A pattern sewing machine has a thin steel work plate that reaches far in front of its bed. Two of these bars, one on each side of the bed's narrow nose, carry the middle of it.

Datum: the needle hole, y to the rear, heights from the plate's underside. The nose ends at y = -34. Each of its sides has a flat upright seat 59 mm from the centre, with a ledge 24 mm down and M6 threads at y = 20 and 68, 12 mm down. The seat is flat back to y = 79. The plate's countersunk M4 holes lie 66.5 mm from the centre at y = -268, -40 and -8, and its front edge is at y = -310.

An operator may lean on the front with 200 N on one bar; the tip should then sink less than 2 mm. Make 600 a year, for a dusty indoor room.

This is a cantilever: 200 N at the tip, 251 mm ahead of the nose. Depth matters, and so does a top edge wide enough for M4 threads.

I cut the profile by laser from 15 mm plate of aluminium 6061-T6, so only holes and threads remain to be made. At 15 mm the plate's screws fall on the middle of the top edge.

The bar is 363 mm long and 24 mm deep along the nose, where it rests on the ledge and takes two M6 screws. From y = -90 it tapers to 14 mm at the tip, since the bending moment falls away there.

The weakest section is at the M4 hole at y = -40. There 200 × 245 = 49,000 N·mm on about 1,150 mm³ gives 43 MPa, far below this alloy's yield of about 240 MPa. The tip sinks about 1.1 mm.

The lower front corner is rounded, so that clothes don't catch on it. Powder coating finishes the bar.

CAD program (CadQuery, mm):

```python
"""Middle support. y and z are the brief's, with the top edge on z = 0; x is from the middle of the bar's thickness, which sits 66.5 mm to either side of the needle hole."""

import cadquery as cq

PITCH = {3: 0.5, 4: 0.7, 5: 0.8, 6: 1, 8: 1.25, 12: 1.75, 14: 2, 16: 1}
CLEAR = {3: 3.4, 4: 4.5, 5: 5.5, 6: 6.6, 8: 9}
PLATE_T = 3
SUPPORT_T = 15
MIDDLE_SUPPORT = (88, 24)
SUPPORT_TIP = -285
MIDDLE_SUPPORT_HOLES = [(20, -15), (68, -15)]  # (y, z)
MIDDLE_PLATE_SCREWS = [-268, -40, -8]


def tapped_hole(d, depth):
    """Cutter for a blind tapped hole, down from the origin: the thread, then the pilot drill's end."""
    r = d / 2
    pilot = r - PITCH[d] / 2
    end = depth + 2 * PITCH[d]
    return (
        cq.Workplane("XZ")
        .polyline([(0, 0), (r, 0), (r, -depth), (pilot, -depth), (pilot, -end), (0, -end - 0.6 * pilot)])
        .close()
        .revolve(360, (0, 0, 0), (0, 1, 0))
    )


rear = MIDDLE_SUPPORT[0] - 10
depth = MIDDLE_SUPPORT[1]
tip = 14
knee = -90
bolt = 6
bolts = MIDDLE_SUPPORT_HOLES
screws = MIDDLE_PLATE_SCREWS

profile = (
    cq.Sketch()
    .polygon([(rear, 0), (SUPPORT_TIP, 0), (SUPPORT_TIP, -tip), (knee, -depth), (rear, -depth), (rear, 0)])
    .vertices(cq.selectors.NearestToPointSelector((knee, -depth, 0)))
    .fillet(200)
    .reset()
    .vertices(cq.selectors.NearestToPointSelector((SUPPORT_TIP, -tip, 0)))
    .fillet(tip / 2)
    .reset()
)

side = cq.Workplane("YZ", origin=(-SUPPORT_T / 2, 0, 0))
bar = side.placeSketch(profile).extrude(SUPPORT_T)

bar = bar.cut(
    cq.Workplane("YZ", origin=(-SUPPORT_T / 2, 0, 0))
    .pushPoints([(y, z + PLATE_T) for y, z in bolts])
    .circle(CLEAR[bolt] / 2)
    .extrude(SUPPORT_T)
)
for y in screws:
    bar = bar.cut(tapped_hole(4, 9).translate((0, y, 0)))

result = bar
```
